A double gear passes the motor's torque on inside a toy car's gearbox. All axial positions count from the case's inner wall.

- Turns on a fixed steel pin, Ø2 mm, between walls 7 mm apart. Round the pin, the inner wall has a recess Ø4.6 × 0.6 mm.
- Driven at 2.75:1 by an acetal pinion with 8 teeth, shift +0.3, axis 7.5 mm away, from 0.2 to 4.0 mm.
- Drives, at 2.8:1, an acetal gear with 28 teeth, shift −0.3, axis 9.5 mm away, from 4.25 to 6.55 mm.
- Both meshes: module 0.5, 20°.
- The pinion brings 1.73 mN·m at most and up to 15,000 rpm.
- Greased once, for life. Four per car, 400,000 a year.

The ratios fix 22 teeth on the driven side and 10 on the driving side. Both neighbours are acetal, so this gear is polyamide 6: unlike plastics wear each other less and run more quietly.

The large teeth are 3 mm wide and end at 3.45 mm, which is 0.8 mm short of the next gear's wheel. The small ones run on from there to 6.8 mm and cover all of their mate. Shifts of −0.3 and +0.3 answer those of the neighbours and keep both centre distances standard. The small teeth carry 1.73 × 2.75 / 2.5 = 1.9 N, which is little for this size.

The gear is 6.6 mm long, so it has 0.4 mm of end play. A hub 6 mm across and 0.25 mm high keeps the large teeth off the wall. The mould's gate is on this hub, where its stub turns freely in the wall's recess. The bore is 2.15 mm. Both sets of teeth and the bore are formed in one half of the mould, so they stay in line.

CAD program (build123d, mm):

```python
"""First gear. z = 0 is the hub's end face, 0.2 mm from the case's inner wall with the end play shared evenly; z points away from that wall."""

from math import acos, cos, pi, radians, sin, tan
from build123d import *

DRAFT, FINE_DRAFT = 1.0, 0.6
LEAD_IN = 0.4
RUNNING_BORE = 2.2
MODULE, PRESSURE_ANGLE, SHIFT = 0.5, 20, 0.3
STAGES = ((8, 22), (10, 28), (10, 42))  # driving and driven teeth, from the motor on
GEAR_L = 6.6
FIRST_W = 3
THRUST = 0.25
THRUST_D = 6
CUT = Mode.SUBTRACT


def polar(r, angle):
    return r * cos(radians(angle)), r * sin(radians(angle))


def discs(d, *places):
    with BuildSketch() as sketch:
        with Locations(*places or [(0, 0)]):
            Circle(d / 2)
    return sketch.sketch


def rise(sketch, start, end, draft=DRAFT, mode=Mode.ADD):
    """Extrudes a plan from height start to end and drafts its sides, so that it narrows on the way."""
    root = Plane((0, 0, start), z_dir=(0, 0, end - start))
    solids = [Solid.extrude(face.moved(Pos(Z=start)), (0, 0, end - start)) for face in (sketch if isinstance(sketch, list) else sketch.faces())]
    add([s.draft([f for f in s.faces() if abs(f.normal_at().Z) < 0.5], root, draft) if draft else s for s in solids], mode=mode)


def bore(d, start, end, *places, lead=LEAD_IN):
    """A cored hole from its mouth at height start, with a lead-in."""
    way = 1 if end > start else -1
    rise(discs(d, *places), start, end, 0 if abs(end - start) < 8 else FINE_DRAFT, CUT)
    rise(discs(d + 2 * lead, *places), start, start + way * lead * 1.2, 45, CUT)


def gear_outline(count, driving):
    """Involute teeth, one on +x. Driving gears are shifted out and shortened; driven ones carry most of the backlash."""
    shift, addendum, thinning = (SHIFT, 0.85, 0.06) if driving else (-SHIFT, 1, 0.14)
    pitch_r, angle = MODULE * count / 2, radians(PRESSURE_ANGLE)
    base_r, tip_r, root_r = pitch_r * cos(angle), pitch_r + MODULE * (addendum + shift), pitch_r - MODULE * (1.25 - shift)
    start_r = max(base_r, root_r)

    def half_angle(r):
        roll = acos(base_r / r)
        return ((pi / 2 + 2 * shift * tan(angle) - thinning) / count + tan(angle) - angle - tan(roll) + roll) * 180 / pi

    radii = [start_r, (start_r + tip_r) / 2, tip_r]
    step, foot, edges = 360 / count, half_angle(start_r), []
    for at in (k * step for k in range(count)):
        for way in (-1, 1):
            edges.append(Edge.make_three_point_arc(*[polar(r, at + way * half_angle(r)) for r in radii]))
            if start_r > root_r:
                edges.append(Edge.make_line(polar(root_r, at + way * foot), polar(start_r, at + way * foot)))
        edges.append(Edge.make_line(polar(tip_r, at - half_angle(tip_r)), polar(tip_r, at + half_angle(tip_r))))
        edges.append(Edge.make_line(polar(root_r, at + foot), polar(root_r, at + step - foot)))
    return [Face(Wire.combine(edges)[0])]


with BuildPart() as part:
    rise(gear_outline(STAGES[0][1], False), THRUST, THRUST + FIRST_W, 0)
    rise(gear_outline(STAGES[1][0], True), THRUST + FIRST_W, GEAR_L, 0)
    rise(discs(THRUST_D), 0, THRUST, 0)
    bore(RUNNING_BORE - 0.05, 0, GEAR_L, lead=0.2)

result = part.part
```
